In a servo's gear train a light hollow wheel has to drive a steel wheel of 50 teeth, module 0.3, pressure angle 20 degrees and profile shift -0.4, whose axis is 9.3 mm away; the part wanted carries the drive between them, at up to 950 rpm and with 88 N on its teeth at stall. From the thrust face of the lower bush (bore 2.0 mm, reaching down to -2.1), the hollow wheel's hub must be fixed at 1.3 to 3.3, the steel wheel lies at 3.7 to 5.9, and the upper bush, of the same bore, runs from 6.3 to 9.0. Plan for 50,000 a year, greased for life, and about 4.2:1 in this stage.

Twelve teeth suit both the distance and the ratio. Their root circle is only about 3.1 mm, too little to bore for a separate axle without thin walls, so teeth and axle are one piece. It is turned from 42CrMo4, hobbed, hardened and ground to 1.98 mm on the journals. The hard steel is for the teeth: 88 N on a 2.2 mm face at module 0.3 means an estimated 560 MPa in the root.

The tooth form runs over 4.6 mm. Its lower 2 mm are turned down to 3.8 mm and become a splined stub for the hollow wheel's hub, which comes up against a shoulder. The upper 2.6 mm stay full and mesh with the steel wheel. Below the stub a 3 mm collar, 1.25 mm long, holds the hub at its height above the bush; a short one at the top keeps the teeth off the bronze.

The part in build123d (millimetres):

```python
"""Second pinion. It stands on z = 0, its axle's lower end, 2.05 mm below the lower bush's thrust face.

The Z_ values are heights in the whole servo.
"""

import math
from build123d import *

Z_DECK = 20.0
STAGE_3 = (0.3, 12, 50)
PRESSURE_ANGLE = 20
SHIFT = 0.4  # pinions out, wheels in
BACKLASH = 0.015  # off the thickness of each tooth
TOOTH_CHAMFER = 0.15
END_PLAY = 0.05
STACK_PLAY = 0.2  # under the upper bush, for the tolerances of the two mouldings that hold the bushes


def pinion_d(stage):
    return stage[0] * (stage[1] + 2 + 2 * SHIFT)


AXLE_D, AXLE_CHAMFER, AXLE_FILLET = 1.98, 0.2, 0.2
THRUST_D, THRUST_H = 3.0, 0.2  # plain collars keep the ends of the teeth off the bronze
BUSH_D = 3.6
BUSH_FLANGE_H = 0.3
PILOT_H = 0.2
COVER_BUSH = (BUSH_D, 2.4, BUSH_FLANGE_H)
DECK_T = 1.4
Z_FLOOR = Z_DECK + DECK_T
Z_TOWER_ROOM = 23.5
Z_TOWER_BOSS = 25.4
FACE_1 = 1.0
PINION_1_L = 2.75
PINION_3_L = 6.65
HAT_H = 5.85
HAT_ROOF = 2.0
GEAR_GAP = 0.4
STUB_PRESS = 0.03
SMALL_STUB = (3.8, 3.3, 0.58, STUB_PRESS)
Z_GEAR_1 = Z_FLOOR + BUSH_FLANGE_H + END_PLAY
Z_PINION_1, Z_WHEEL_2 = Z_GEAR_1 + PILOT_H, Z_GEAR_1 + FACE_1 + GEAR_GAP
Z_COLLAR_2, Z_COLLAR_3 = Z_TOWER_BOSS + BUSH_FLANGE_H + END_PLAY, Z_PINION_1 + PINION_1_L + END_PLAY
Z_PINION_2, Z_PINION_3 = Z_WHEEL_2 + HAT_H - HAT_ROOF, Z_COLLAR_3 + THRUST_H
Z_GEAR_TOP = Z_PINION_3 + PINION_3_L
PINION_2_L = Z_GEAR_TOP - Z_PINION_2
Z_COVER_BUSH = Z_GEAR_TOP + THRUST_H + STACK_PLAY + BUSH_FLANGE_H
AXLE_SUNK = 0.15  # the axle stops this far short of the upper bush's end, and 0.05 short of the lower one's
Z_AXLE_2 = Z_TOWER_ROOM + AXLE_SUNK
Z_AXLE_TOP = Z_COVER_BUSH + COVER_BUSH[1] - AXLE_SUNK
UNIT_GAP = 0.02  # how near a vertex must lie to a journal's corner to be filleted


def toothed(module, teeth, shift, backlash=BACKLASH):
    """Involute teeth, the first on +X. They run a little past the tip circle, which the blank gives."""
    alpha = math.radians(PRESSURE_ANGLE)
    pitch_r = module * teeth / 2
    base_r = pitch_r * math.cos(alpha)
    root_r, over_r = pitch_r + module * (shift - 1.25), pitch_r + module * (shift + 1.05)
    thickness = module * (math.pi / 2 + 2 * shift * math.tan(alpha)) - backlash

    def flank(r, side, at=None):
        roll = math.acos(min(base_r / r, 1))
        half = thickness / (2 * pitch_r) + math.tan(alpha) - alpha - math.tan(roll) + roll
        return Vector(at or r, 0).rotate(Axis.Z, side * math.degrees(half))

    start_r = max(base_r, root_r)
    radii = [start_r + (over_r - start_r) * (k / 4) ** 1.5 for k in range(5)]
    step = 360 / teeth
    tooth = [Edge.make_spline([flank(r, side) for r in radii]) for side in (-1, 1)]
    tooth.append(Edge.make_line(flank(over_r, -1), flank(over_r, 1)))
    if root_r < base_r:
        tooth += [Edge.make_line(flank(start_r, side, root_r), flank(start_r, side)) for side in (-1, 1)]
    tooth.append(Edge.make_three_point_arc(
        flank(start_r, 1, root_r), Vector(root_r, 0).rotate(Axis.Z, step / 2), flank(start_r, -1, root_r).rotate(Axis.Z, step)))
    outline = Face(Wire([edge.rotate(Axis.Z, k * step) for k in range(teeth) for edge in tooth]))
    return outline if outline.normal_at().Z > 0 else -outline


def pinion_profile(stage, length, stub_d, stub_l):
    """Outside of a pinion's blank as (radius, z), from the stub's end up."""
    tip_r, c = pinion_d(stage) / 2, TOOTH_CHAMFER
    return [(stub_d / 2 - c, 0), (stub_d / 2, c), (stub_d / 2, stub_l), (tip_r, stub_l), (tip_r, length - c), (tip_r - c, length)]


def shaft_profile(z_end, z_collar, z_teeth, teeth):
    """Outside of a pinion on its axle as (radius, z), from the lower end up: journal, collar, teeth, collar, journal."""
    r, collar_r, c, z_top = AXLE_D / 2, THRUST_D / 2, AXLE_CHAMFER, Z_GEAR_TOP + THRUST_H
    outside = [(r - c, z_end), (r, z_end + c), (r, z_collar), (collar_r, z_collar), (collar_r, z_teeth), *[(x, z_teeth + z) for x, z in teeth],
               (collar_r, Z_GEAR_TOP), (collar_r, z_top), (r, z_top), (r, Z_AXLE_TOP - c), (r - c, Z_AXLE_TOP)]
    return [(x, z - z_end) for x, z in outside]


def second_profile():
    return shaft_profile(Z_AXLE_2, Z_COLLAR_2, Z_PINION_2, pinion_profile(STAGE_3, PINION_2_L, SMALL_STUB[0], HAT_ROOF))


stage = STAGE_3
outside = second_profile()

length, corners = outside[-1][1], (outside[2], outside[-3])
with BuildPart() as part:
    with BuildSketch(Plane.XZ) as half:
        Polygon((0, 0), *outside, (0, length), align=None)
        fillet([v for v in half.vertices() if any(math.dist((v.X, v.Y), corner) < UNIT_GAP for corner in corners)], AXLE_FILLET)
    revolve(axis=Axis.Z)
    extrude(toothed(stage[0], stage[1], SHIFT), amount=length, mode=Mode.INTERSECT)

result = part.part
```
